Rotor arms of a small drone are carbon tubes of 16 mm outside diameter, held between two flat plates whose inner faces lie 11 mm below and above the tube's axis. The piece wanted fills one side of that space and grips the tube together with a mating piece on the other side. Measured across from the tube's axis, the plates have 3.4 mm holes at 17.5 mm each side for fixing, and holes at 11 mm each side through which a key can reach. On the axis a 4.5 mm hole gives access to an M4 dog-point screw that locates the tube. At the worst place the tube pushes with 157 N toward one plate. Tubes must come out with both plates in place. We need 1,600 a year.

I make both sides of the grip from one piece. Of its two cross screws at 11 mm, one hole is clear with a counterbore and the other is threaded M3. Turned over, each piece meets its own opposite, so there is one part to mill and stock.

6061-T6 takes the threads directly. The foot is 42 mm wide and 6 mm high, which gives the plate screws at 17.5 mm their full thread. Above it the body narrows to 28 mm. It ends 0.2 mm short of the tube's axis, so a pair leaves 0.4 mm to close on the tube.

The cross screws' heads sit in the foot's face, under the key holes, and can be slackened with the plates on. The piece is 8 mm thick. The 6.4 mm counterbore leaves 0.8 mm of wall on each side, so I would not go thinner. An M4 thread through the middle takes the locating screw.

CAD program (OpenSCAD, mm):

```openscad
// Arm clamp. One of two like halves; the tube's axis is z, the foot stands on a plate at -y.

$fn = 96;
eps = 0.01;

M3_CLEAR = 3.4;
PLATE_GAP = 22;
TUBE_D = 16;
CLAMP_W = 42;
CLAMP_T = 8;
CLAMP_FOOT = 6;
CLAMP_WAIST = 28;
CLAMP_SCOOP = 4;
CLAMP_ROUND = 2;
CLAMP_BOLTS = 22;
CLAMP_FEET = 35;
CLAMP_SPLIT = 0.4;
COUNTERBORE = [6.4, 3.2];  // for ISO 4762 M3: the head has more play than the shank, and the clamp keeps 0.8 of wall
KEY_D = 4;

foot = -PLATE_GAP / 2;

module scoop() {
    translate([CLAMP_WAIST / 2, foot + CLAMP_FOOT])
        difference() {
            translate([-eps, -eps]) square(CLAMP_SCOOP + eps);
            translate([CLAMP_SCOOP, CLAMP_SCOOP]) circle(CLAMP_SCOOP);
        }
}

module profile() {
    difference() {
        union() {
            translate([-CLAMP_W / 2, foot])
                offset(r = CLAMP_ROUND) offset(delta = -CLAMP_ROUND)
                    square([CLAMP_W, CLAMP_FOOT]);
            translate([-CLAMP_WAIST / 2, foot])
                square([CLAMP_WAIST, -foot - CLAMP_SPLIT / 2]);
            scoop();
            mirror([1, 0]) scoop();
        }
        circle(d = TUBE_D);
    }
}

// Bore from the foot's face towards the split
module hole(x, d, depth = -foot) {
    translate([x, foot - eps, 0])
        rotate([-90, 0, 0])
            cylinder(d = d, h = depth + eps);
}

difference() {
    linear_extrude(CLAMP_T, center = true) profile();

    hole(CLAMP_BOLTS / 2, M3_CLEAR);
    hole(CLAMP_BOLTS / 2, COUNTERBORE[0], COUNTERBORE[1]);
    for (x = [-CLAMP_BOLTS / 2, CLAMP_FEET / 2, -CLAMP_FEET / 2])
        hole(x, 3);  // M3
    hole(0, KEY_D);  // M4
}
```
